Inside a toy grabber's shaft, a sliding rack near the handle has to draw a slider in the claw's head, with up to 100 N and always in tension. Both have a 1.9 mm hole square to the line of pull, 228 mm apart; measured from that line, the straight part of each hole begins 3.6 mm to the front and has room for a tip 6.3 mm out, and a rounded saddle leads into it. At each end a fixed rail, 1.45 mm behind the line, keeps the link from backing out. On the way the link passes under gear teeth 2.1 mm above the line and over a wall 1.3 mm below it. It moves 10 mm per stroke, indoors and out in dry weather, and 100,000 are made a year.

Only a thin link fits between the gears and the wall, so this is one 1.8 mm wire with both ends bent the same way. Its length is set by the bender and needs no adjusting at assembly. The wire leaves 0.4 mm to the wall and 0.1 mm in the holes.

Tension is no problem: 100 N on 2.54 mm² is 39 MPa. The hooks decide the material. The load acts about 4.95 mm from the wire's axis, at the middle of the straight tip, so bending can reach 100 × 4.95 / 0.573 = 865 MPa in straight wire. On the inside of so tight a bend it is 1.23 times that, 1,065 MPa, and with the pull about 1,100 MPa. Mild steel would straighten; music wire, a spring steel with a strength of about 2,000 MPa at this size, stays elastic.

The bends have a 3.6 mm radius on the wire's axis, which matches the start of the holes. The tips are chamfered by 0.3 mm so that they find the holes. Their straight part is 2.7 mm long and the rails let the wire back out by only 0.55 mm, so the hooks need no clips. Nickel plating keeps off rust, and the wire is baked afterwards because hard steel can turn brittle in plating.

CAD program (build123d, mm):

```python
"""Pull rod, lying on its back: x runs toward the claw, y is up and z is to the front.

The origin is on the line of pull, at the rack's hole; of the two levels only the difference counts.
"""

from build123d import *

ROD_D, ROD_LEVEL, HOOK_R, HOOK_TIP = 1.8, -1.8, 3.6, 4.5
ROD_CHAMFER = 0.3
PULL_ROD_X = (160.0, 388.0)
length = PULL_ROD_X[1] - PULL_ROD_X[0]

rise = HOOK_TIP - ROD_LEVEL
with BuildPart() as rod:
    with BuildLine(Plane.XZ):
        FilletPolyline((0, rise), (0, 0), (length, 0), (length, rise), radius=HOOK_R)
    with BuildSketch(Plane.XY.offset(rise)):
        Circle(ROD_D / 2)
    sweep()
    chamfer(rod.faces().filter_by(Axis.Z).edges(), ROD_CHAMFER)

result = rod.part
```
